Job: hold a push-in tool in the sheet steel jaw of hand pliers.

The jaw is 1.5 mm thick, with a 6.8 mm hole in the middle of a flat 10 mm wide. Behind it there is about 6 mm of depth and 6.5 mm to each side of the hole's axis. Tools have a 5.0 mm stem, 5 to 7.5 mm long, with a 0.5 mm radius at its root, and a 10 mm flange whose back edge is broken by 0.2 mm. The flange must seat 1 mm in front of the jaw face.

In use the tool pushes back into the jaw with up to 1,140 N. Users push tools in and pull them out by hand, often, and the tool must not drop out in between. The holder itself should go in without fasteners and be replaceable when worn. Two per pair of pliers, 200,000 a year.

Two duties are kept apart here: a closed collar takes the force, and springy fingers hold the tool.

The collar is 10 mm across and 1 mm thick. The flange bears on a ring from 6.8 to 9.6 mm, or 36 mm², so 1,140 N gives 32 MPa. Acetal bears about twice that, and it is springy and slides well on steel.

Below the collar, two 3 mm slots part the shank into two fingers. Their lip is moulded to 4.7 mm, so a 5.0 mm stem spreads and loads them. Above the lip a 5.05 mm bore guides the stem, with a chamfer at its mouth. Outside, a bead stands 0.2 mm proud of the hole's edge and catches behind the sheet. It is ramped both ways, so the insert snaps in and can be pushed out again.

In the injection mould, two halves open sideways to free the bead and form the slots, and a pin forms the bore. Push-in and pull-out forces are to be tested.

The model, in OpenSCAD:

```openscad
// Insert. A closed collar that carries the tool's flange, and two fingers that snap behind the jaw face and grip the stem.

$fn = 96;

FLANGE_D = 10;
COLLAR_T = 1;
JAW_HOLE_D = 6.8;
INSERT_L = 4.6;
SLOT_W = 3;  // slots part the shank into two springy fingers
GUIDE_D = 5.05;
BORE_LEAD = 0.4;
LIP_D = 4.7;  // the fingers are moulded closer than the stem that they grip
LIP_Z = -3.2;
LIP_RAMP = 1.2;
BEAD_H = 0.2;  // the bead is ramped both ways, and the fingers have room to spread in the jaw hole
FINGER_PLAY = 0.1;
SHEET = 1.5;

// [radius, z] from the lip up to the collar.
function insert_bore() =
    let (r = GUIDE_D / 2)
    [
        [LIP_D / 2, -INSERT_L],
        [LIP_D / 2, LIP_Z],
        [r, LIP_Z + LIP_RAMP],
        [r, COLLAR_T - BORE_LEAD],
        [r + BORE_LEAD, COLLAR_T]
    ];

module insert() {
    r = JAW_HOLE_D / 2;
    rotate_extrude()
        polygon(concat(insert_bore(), [
            [FLANGE_D / 2, COLLAR_T],
            [FLANGE_D / 2, 0],
            [r, 0],
            [r - FINGER_PLAY, -SHEET],
            [r + BEAD_H, LIP_Z],
            [r - 0.1, -INSERT_L]
        ]));
}

module slot() {
    rotate([90, 0, 0])
        linear_extrude(height = 2 * JAW_HOLE_D, center = true)
            hull() {
                // a facet, not a corner, faces the flange
                translate([0, -SLOT_W / 2])
                    rotate(180 / $fn)
                        circle(d = SLOT_W);
                translate([-SLOT_W / 2, -2 * INSERT_L])
                    square([SLOT_W, 2 * INSERT_L - SLOT_W / 2]);
            }
}

difference() {
    insert();
    slot();
}
```
